- Covers one end of a camera's tilt axis on a drone: motor on one side, bearing and leads on the other. One piece should serve both.
- Distances run outward along the tilt axis from the camera's centre.
- The camera's flat side turns at 25.5. Round it are a 22 mm motor, or stop lugs that reach 14.1 mm from the axis.
- The supporting arm comes in from one side, with its outer face at 37.2. It is 17.6 mm wide at its round tip and about 18.5 mm where it leaves the cap.
- Two M1.6 threads in that face, 6.8 either side of the axis, square to the arm.
- Screw heads stand up to 1.6 above the face; on the other side a 1.2 mm lead bundle crosses a shaft head 0.6 high.
- No load but handling. Seen from outside.
- 40,000 a year.

This is a light visible cover, so PC-ABS, moulded with a 1.1 mm wall and no slides.

The cup is 33.4 mm across. Inside it leaves a radius of 15.6 mm at the rim, which clears the stop lugs at 14.1 mm. The rim ends at 26.3, so the camera turns 0.8 mm away from it. A notch in one side lets the arm in.

Its end is at 40.2 and the inside of that at 39.1, which is 1.9 mm above the arm's face. The 1.6 mm screw heads fit under it, and so does the 1.2 mm lead bundle over the 0.6 mm shaft head, with 0.1 mm to spare. That bundle has to be laid flat.

Two posts, 5.4 mm across, stand on the arm's face and carry the screws, whose heads are sunk 1.5 mm. Posts and notch are symmetrical, so the same cap fits left and right. The outside steps in and rounds off toward the end. That step is only 0.2 mm deep, which leaves 0.9 mm of wall at its root. A step of 0.7 mm would leave only 0.5 mm there, all round the cap: too thin to fill well beside 1.1 mm, and the place where the cap would crack. Beyond the step the inside narrows only to a radius of 11.1 mm, which keeps the side wall there at 1.2 to 1.3 mm; at 10.6 mm it would reach 1.6 mm, and could sink where it is seen.

The part in CadQuery (millimetres):

```python
"""Side cap."""

import math
import cadquery as cq

DRAFT = 0.8  # on moulded walls, degrees
YOKE_OUT = 37.2
YOKE_TIP = 8.8
CAP_SCREW_Z, SIDE_CAP_D, SIDE_CAP_X = 6.8, 33.4, (26.3, 40.2)


def tan(a):
    return math.tan(math.radians(a))


def cap_body(depth=0):
    (rim, end), r = SIDE_CAP_X, SIDE_CAP_D / 2 - depth
    profile = cq.Workplane("XZ").moveTo(0, rim).lineTo(r, rim)
    if depth:
        profile = (
            profile.threePointArc((r - 0.9, rim + 5.5), (r - 4.3, end - 3))
            .lineTo(r - 4.5, end - depth)
            .lineTo(0, end - depth)
        )
    else:
        profile = (
            profile.threePointArc((r - 0.95, rim + 5.7), (r - 4, end - 3))
            .lineTo(r - 4.2, end - 3)  # the step is shallow, to leave 0.9 of wall at its root
            .lineTo(r - 4.3, end - 1.4)
            .threePointArc((r - 4.8, end - 0.5), (r - 6.3, end))
            .lineTo(0, end)
        )
    return profile.close().revolve(360, (0, 0, 0), (0, 1, 0))


def cap_notch():
    x0, x1 = 6.5, 22
    length, width = x1 - x0, 2 * (YOKE_TIP + 0.7)
    height = YOKE_OUT + 0.4 - SIDE_CAP_X[0]
    spread = 2 * height * tan(DRAFT)
    return (
        cq.Workplane("XY", origin=((x0 + x1) / 2, 0, SIDE_CAP_X[0]))
        .rect(length + spread, width + spread)
        .workplane(offset=height)
        .rect(length, width)
        .loft(ruled=True)
    )


def make_side_cap():
    """Along z; its notch, toward +x, takes the yoke's arm."""
    end, screws = SIDE_CAP_X[1], [(0, CAP_SCREW_Z), (0, -CAP_SCREW_Z)]
    pegs = (
        cq.Workplane("XY", origin=(0, 0, YOKE_OUT))
        .pushPoints(screws)
        .circle(5.4 / 2)
        .extrude(end - 0.5 - YOKE_OUT)
    )
    return (
        cap_body()
        .cut(cap_body(1.1))
        .cut(cap_notch())
        .union(pegs)
        .copyWorkplane(cq.Workplane("XY", origin=(0, 0, end)))
        .pushPoints(screws)
        .cboreHole(1.8, 3.4, 1.5)
    )


result = make_side_cap()
```
